Each of the sampler's two vial drawers slides on a guide screwed to the chamber's steel deck. The drawer must not fall out when pulled: it stops at 175 mm and comes free only when its front is lifted. A full one, with 50 vials of 2 mL, weighs about 0.5 kg.

Datum: x from the closed drawer's rear, y from its middle, z from the deck. The drawer is 198 long; its side walls' inner faces are at y = ±56.7. Inside each wall a toe, x = 4 to 13, reaches in to y = 53.4, with its top at z = 6.7. On it stands a barb, x = 4 to 7, outside y = 54.4, 1 mm high. The drawer's underside leaves 17 mm free, its rear wall only 11 mm. The deck's front edge is at x = 211.

Cold air rises through four deck slots, 88 x 13 mm, centred at x = 56, y = ±14 and ±34. Screw holes are at x = 36 and 166, y = 0. A screw tip stands 3.8 mm up at (188, 35), and a sensor looks up at x = 197. It is cold and wet in there. 6,000 a year.

The toes need something to run under, so the guide is a channel with outward lips, bent from 1.2 mm stainless sheet that stands the condensate. Walls at y = ±48 carry the lips' undersides at z = 8, which clears the barbs by 0.3 mm. The lips' edges, at ±56.4, steer the drawer with 0.3 mm a side.

Pulled out, the drawer tips over the deck's front edge and its rear rises. At 175 mm the barbs enter two notches in the lips, 5 mm long, and catch. Lifting the front lowers them again. The tipping presses each lip with about 5 N, which bends it with some 10 N/mm².

The front corners are tapered by 3 mm over 8, to lead the drawer on. The floor repeats the four air slots, and a 4 mm hole clears the screw tip. The 8 mm step between two bends calls for a narrow die.

The model, in build123d:

```python
"""Drawer guide. A hat section; its lips are tapered 3 a side at the nose. Here the closed drawer's rear is at x = 214 and the deck at z = 120."""

import math
from build123d import *

LEFT, RIGHT = -1, 1
SIDES = (LEFT, RIGHT)
SHEET, BEND_R = 1.2, 1.2  # all sheet metal
CLEAR = {2.2: 2.5, 2.5: 2.9, 2.9: 3.4, 3: 3.4, 4: 4.5, 5: 5.5}  # clearance holes
FLOOR = 20  # through_floor's default level, not used here
EAR_REACH = 9
AIR_SLOTS, AIR_SLOT = [(270, y) for y in (-34, -14, 14, 34)], (88, 13)  # under each drawer
DECK = 120
DRAWER_X = (214, 412)
DRAWER_W = 118
GUIDE_SCREWS = (250, 380)
DRAWER_EYE = (DRAWER_X[1] - 1, 35)
GUIDE_WALL, GUIDE_LIP, TOE_X, TOE_Y, DRAWER_OUT = 48, DECK + 8, (218, 221, 227), 53.4, 175  # a drawer's toes run under the guide's lips; drawn out, it tips and their barbs catch, until its front is lifted
ADD = Mode.ADD
CUT = Mode.SUBTRACT
WAYS = {"x": Vector(1, 0, 0), "y": Vector(0, 1, 0), "z": Vector(0, 0, 1)}


def plane(axis, at):
    """The sketch plane across an axis: (y, z) across x, (x, z) across y, (x, y) across z."""
    return {"x": Plane.YZ.offset(at), "y": Plane.XZ.offset(-at), "z": Plane.XY.offset(at)}[axis]


def outline(*corners):
    """A closed sketch through corners (u, v) or (u, v, radius)."""
    with BuildSketch() as sketch:
        with BuildLine():
            for k, corner in enumerate(corners):
                after, second = corners[(k + 1) % len(corners)], corners[(k + 2) % len(corners)]
                if after[2:] == ("arc",):
                    ThreePointArc(corner[:2], after[:2], second[:2])
                elif corner[2:] != ("arc",):
                    Line(corner[:2], after[:2])
        make_face()
        for u, v, r in (c for c in corners if c[2:] not in ((), ("arc",), (0,))):
            fillet(sketch.vertices().sort_by_distance((u, v, 0))[0], r)
    return sketch.sketch


def rects(centres, width, height, r=0):
    with BuildSketch() as sketch:
        with Locations(*centres):
            RectangleRounded(width, height, r) if r else Rectangle(width, height)
    return sketch.sketch


def rect(u0, u1, v0, v1, r=0):
    return rects([((u0 + u1) / 2, (v0 + v1) / 2)], abs(u1 - u0), abs(v1 - v0), r)


def discs(centres, d):
    with BuildSketch() as sketch:
        with Locations(*centres):
            Circle(d / 2)
    return sketch.sketch


def disc(d, at=(0, 0)):
    return discs([at], d)


def slots(centres, length, width, angle=0):
    with BuildSketch() as sketch:
        with Locations(*centres):
            SlotOverall(length, width, rotation=angle)
    return sketch.sketch


def drawn(axis, shape, start, end, lean=0):
    """A sketch extruded along an axis. With lean, its sides are drafted and it narrows toward the end."""
    seat, way = plane(axis, start), WAYS[axis] * math.copysign(1, end - start)
    solids = [extrude(face, amount=abs(end - start), dir=way, mode=Mode.PRIVATE, clean=False).solid() for face in (seat * shape).faces()]
    if lean:
        solids = [solid.draft([f for f in solid.faces() if abs(f.normal_at().dot(way)) < 1e-6], Plane(seat.origin, z_dir=way), lean) for solid in solids]
    return Part(solids)


def prism(axis, shape, start, end, lean=0, mode=ADD):
    add(drawn(axis, shape, start, end, lean), mode=mode)


def cut(axis, shape, start, end, lean=0):
    prism(axis, shape, start, end, lean, CUT)


def folded(axis, path, start, end):
    """Bent sheet. path is its outer face seen along the axis, with square corners; the metal lies to its left."""
    runs = [(Vector(b) - Vector(a)).normalized() for a, b in zip(path, path[1:])]
    lefts = [Vector(-run.Y, run.X) * SHEET for run in runs]
    turns = [0, *(round(a.cross(b).Z) for a, b in zip(runs, runs[1:])), 0]
    shifts = [lefts[0], *(a + b for a, b in zip(lefts, lefts[1:])), lefts[-1]]
    radius = {0: 0, 1: BEND_R + SHEET, -1: BEND_R}
    face = [(u, v, radius[turn]) for (u, v), turn in zip(path, turns)]
    back = [(u + shift.X, v + shift.Y, radius[-turn]) for (u, v), shift, turn in zip(path, shifts, turns)]
    prism(axis, outline(*face, *back[::-1]), start, end)


def through_floor(shape, z=FLOOR):
    cut("z", shape, z, z + SHEET)


def barrier_screw(at, way=1):
    return at[0] + way * EAR_REACH, at[1]


half, nose, catch = DRAWER_W / 2 - 2.6, DRAWER_X[1] - 3, TOE_X[1] + DRAWER_OUT
with BuildPart() as guide:
    folded("x", [(-half, GUIDE_LIP), (-GUIDE_WALL, GUIDE_LIP), (-GUIDE_WALL, DECK), (GUIDE_WALL, DECK), (GUIDE_WALL, GUIDE_LIP), (half, GUIDE_LIP)], DRAWER_X[0] + 3, nose)
    for s in SIDES:
        through_floor(outline((nose - 8, s * half), (nose, s * half), (nose, s * (half - 3))) + rect(catch - 5, catch, s * (TOE_Y + 0.6), s * half), GUIDE_LIP)
    through_floor(discs([(x, 0) for x in GUIDE_SCREWS], CLEAR[2.9]) + slots(AIR_SLOTS, *AIR_SLOT) + disc(4, barrier_screw(DRAWER_EYE, -1)), DECK)

result = guide.part
```
